Two upright mast channels guide a lifting carriage. This part ties their tops together.

- The channels' outer faces are 596 mm apart and their rear flanges 50 mm wide. The finished tie, ends closed, must not pass the outer faces.
- The carriage and chain wheels run between the channels, so nothing may stand ahead of the rear flange faces.
- Side rollers push a channel outward with up to 2.0 kN, acting 51.5 mm ahead of those faces.
- A limit sensor needs a flat seat 47 mm below the mast top, with M5 threads 235 mm right of the middle, 15 and 35 mm behind the flange faces.
- A cable clamp on the rear side, 72 mm below the mast top, takes M5 screws 212 and 278 mm right of the middle.
- Indoor use, with dust and some water.
- Make 200 a year.

The tie has to sit behind the channels, so the roller force also bends it. I choose 80 × 50 × 5 mm S235 box tube with its 80 mm side running fore and aft. The moment is 2.0 kN × 91.5 mm = 183 N m, and about 23,000 mm³ of section modulus, with the corners rounded, keeps the bending below 10 MPa. Stiffness and fixing faces matter more than strength here.

The tube gives both faces that the fittings need: its top for the sensor and its rear for the clamp. The 5 mm wall holds about six turns of M5 thread, so no nuts are needed inside a closed tube.

It is sawn to 588 mm, which leaves 4 mm at each end for a closing plate inside the 596 mm limit. Four holes are drilled and tapped, two in each face. The tube is welded to the flanges and powder coated with the mast.

The part in build123d (millimetres):

```python
"""Top bar. The origin is in the tube's middle, 40 mm behind the flange faces and 72 mm below the mast top; x points to the rear, y up and z to the right."""

import math
from build123d import *

X, Y, Z = Vector(1, 0, 0), Vector(0, 1, 0), Vector(0, 0, 1)
SIDES = (-1, 1)
LOW = (Align.CENTER, Align.CENTER, Align.MIN)
BODY_FRONT = 370
LINE_SCREW = 33
TOP_CLAMP_X = 245
LEG_X = 298
TOP_BAR = (80, 50, 5, 8)
TOP_END_T = 4
CARRIAGE_X = 228
SENSOR_X = CARRIAGE_X + 7
SENSOR_HOLES = (385, 405)


def outline(points):
    """A face inside straight lines; a third number rounds that corner."""
    ends = []
    for before, here, after in zip(points[-1:] + points[:-1], points, points[1:] + points[:1]):
        p, radius = Vector(*here[:2]), here[2] if len(here) > 2 else 0
        a, b = ((Vector(*q[:2]) - p).normalized() for q in (before, after))
        half = math.radians(a.get_angle(b)) / 2
        ends.append((p + a * radius / math.tan(half), p + (a + b).normalized() * (radius / math.sin(half) - radius), p + b * radius / math.tan(half)) if radius else (p, None, p))
    return joined(ends)


def joined(corners):
    edges = []
    for (a, mid, b), (following, _, _) in zip(corners, corners[1:] + corners[:1]):
        if mid is not None:
            edges.append(Edge.make_three_point_arc(a, mid, b))
        if (following - b).length > 1e-6:
            edges.append(Edge.make_line(b, following))
    face = Face(Wire(edges))
    return face if face.normal_at().Z > 0 else -face


def oblong(width, height, radius=0, x=0, y=0):
    return outline([(x + a * width / 2, y + b * height / 2, radius) for a, b in ((-1, -1), (1, -1), (1, 1), (-1, 1))])


def at(x=0, y=0, z=0, way=Z, across=None):
    """A place whose z points along way."""
    return Location(Plane((x, y, z), x_dir=across or (Y if abs(way.X) > 0.9 else X), z_dir=way))


def drill(diameter, depth, *places):
    with Locations(*places):
        Cylinder(diameter / 2, depth, align=LOW, mode=Mode.SUBTRACT)


def block(width, depth, height, radius=0, x=0, y=0, z=0, mode=Mode.ADD):
    extrude(Pos(0, 0, z) * oblong(width, depth, radius, x, y), height, mode=mode)


def box_tube(section, start, end):
    width, height, wall, radius = section
    block(width, height, end - start, radius, z=start)
    block(width - 2 * wall, height - 2 * wall, end - start, radius - wall, z=start, mode=Mode.SUBTRACT)


with BuildPart() as p:
    box_tube(TOP_BAR, TOP_END_T - LEG_X, LEG_X - TOP_END_T)
    drill(5, TOP_BAR[2], *[at(y - BODY_FRONT - TOP_BAR[0] / 2, TOP_BAR[1] / 2, SENSOR_X, -Y) for y in SENSOR_HOLES])
    drill(5, TOP_BAR[2], *[at(TOP_BAR[0] / 2, 0, TOP_CLAMP_X + s * LINE_SCREW, -X) for s in SIDES])

result = p.part
```
